The can houses a robot's balancer springs and swings on two side pivots. Datum is the pivot axis, x toward the rod.

Inside, a 260 mm spring seat slides with three nested springs, the largest 258 across. The rod's tail comes back to x -431. At x 165 a front plate closes the can; it has a 284 recess 5 deep and clears eight M12 screws at (±96, ±134) and (±134, ±96). The springs push that plate away with up to 27 kN, and the pivots hold the can against it.

Each pivot is a 40 mm pin in a 48 mm bush, 20 long, with a 4 mm dust seal outside it. The brackets stand 335 apart. A service jack must reach the rod's tail from behind through a 100 mm opening, which a cover closes with four M6 screws on a 130 circle. We build 400 a year, for dusty yards.

The load path is short: 27 kN runs from the front flange to the pivots, 165 mm behind. With a 268 bore and 292 outside the wall is 12 mm, and 27,000 / (π x 280 x 12) is only 2.6 MPa. Grey iron is plenty, and a sand casting brings flange, pivots and bottom in one piece.

The bore stays as cast. It clears the seat by 4 mm all round, so only the ends and the pivots need machining. A 4 mm spigot centres the front plate; its flange is an octagon, 320 across and 30 thick, deep enough for the M12 threads.

The pivot bosses end 164 mm from the middle, inside the brackets. Their 48 mm bores are 25 deep: bush, seal and 1 mm. That leaves 5 mm of iron to the spring room, so grit can't get through. The rear face lies at x -450, clear of the rod's tail, and its 100 mm opening also carries the core.

The model, in CadQuery:

```python
"""Balancer can."""

import cadquery as cq


def both(size):
    return -size, size


def grid(xs, ys):
    return [(x, y) for x in xs for y in ys]


STOCK = 3  # left on cast faces that are machined
LEAD_IN = 0.5
CAN_D, CAN_BORE, CAN_REAR, CAN_FRONT, CAN_FLANGE, CAN_CORNER, CAN_BOSS = 292, 268, -450, 165, 320, 70, 164
CAN_PILOT = 284
TRUNNION_SEAT = 25
CAN_FIXINGS = grid(both(96), both(134)) + grid(both(134), both(96))


def can_skin():
    pilot = (CAN_PILOT - 0.2) / 2
    skin = (
        cq.Workplane("XY")
        .polyline([
            (CAN_REAR, 0), (CAN_REAR, 80), (CAN_REAR + 4, 83), (CAN_REAR + 6, 120), (CAN_REAR + 48, CAN_D / 2),
            (CAN_FRONT, CAN_D / 2), (CAN_FRONT, pilot), (CAN_FRONT + 4, pilot), (CAN_FRONT + 4, 0),
        ])
        .close()
        .revolve(360, (0, 0, 0), (1, 0, 0))
        .edges(cq.NearestToPointSelector((CAN_REAR + 6, 0, 0))).fillet(12)
        .edges(cq.NearestToPointSelector((CAN_REAR + 48, 0, 0))).fillet(30)
    )
    flange = (
        cq.Workplane("YZ", origin=(CAN_FRONT, 0, 0))
        .rect(CAN_FLANGE, CAN_FLANGE)
        .extrude(-30)
        .edges("|X").chamfer(CAN_CORNER)
        .edges("|X").fillet(20)
    )
    # the boss is cast to a radius of 44 at the top of its stock
    boss_r = 55 - 11 * (CAN_BOSS - 125) / (CAN_BOSS + STOCK - 125)
    boss = (
        cq.Workplane("XY")
        .polyline([(0, 125), (55, 125), (boss_r, CAN_BOSS), (0, CAN_BOSS)])
        .close()
        .revolve(360, (0, 0, 0), (0, 1, 0))
    )
    return skin.union(flange).union(boss).union(boss.mirror("XZ"))


def can_core():
    core = (
        cq.Workplane("XY")
        .polyline([
            (CAN_REAR + 18, 0), (CAN_REAR + 18, 115), (CAN_REAR + 50, CAN_BORE / 2),
            (CAN_FRONT + 60, CAN_BORE / 2), (CAN_FRONT + 60, 0),
        ])
        .close()
        .revolve(360, (0, 0, 0), (1, 0, 0))
        .edges(cq.NearestToPointSelector((CAN_REAR + 18, 0, 0))).fillet(8)
        .edges(cq.NearestToPointSelector((CAN_REAR + 50, 0, 0))).fillet(20)
    )
    opening = cq.Workplane("YZ", origin=(CAN_REAR - 60, 0, 0)).circle(50).extrude(100)
    return core.union(opening)


trunnion_seat = (
    cq.Workplane("XY")
    .polyline([
        (0, CAN_BOSS - TRUNNION_SEAT), (24, CAN_BOSS - TRUNNION_SEAT), (24, CAN_BOSS - LEAD_IN),
        (24 + LEAD_IN, CAN_BOSS), (0, CAN_BOSS),
    ])
    .close()
    .revolve(360, (0, 0, 0), (0, 1, 0))
)

# M12 through the flange, M6 through the rear wall
flange_holes = cq.Workplane("YZ", origin=(CAN_FRONT, 0, 0)).pushPoints(CAN_FIXINGS).circle(12 / 2).extrude(-34)
rear_holes = cq.Workplane("YZ", origin=(CAN_REAR, 0, 0)).polarArray(130 / 2, 45, 360, 4).circle(6 / 2).extrude(20)

result = (
    can_skin()
    .cut(can_core())
    .cut(trunnion_seat)
    .cut(trunnion_seat.mirror("XZ"))
    .cut(flange_holes)
    .cut(rear_holes)
)
```
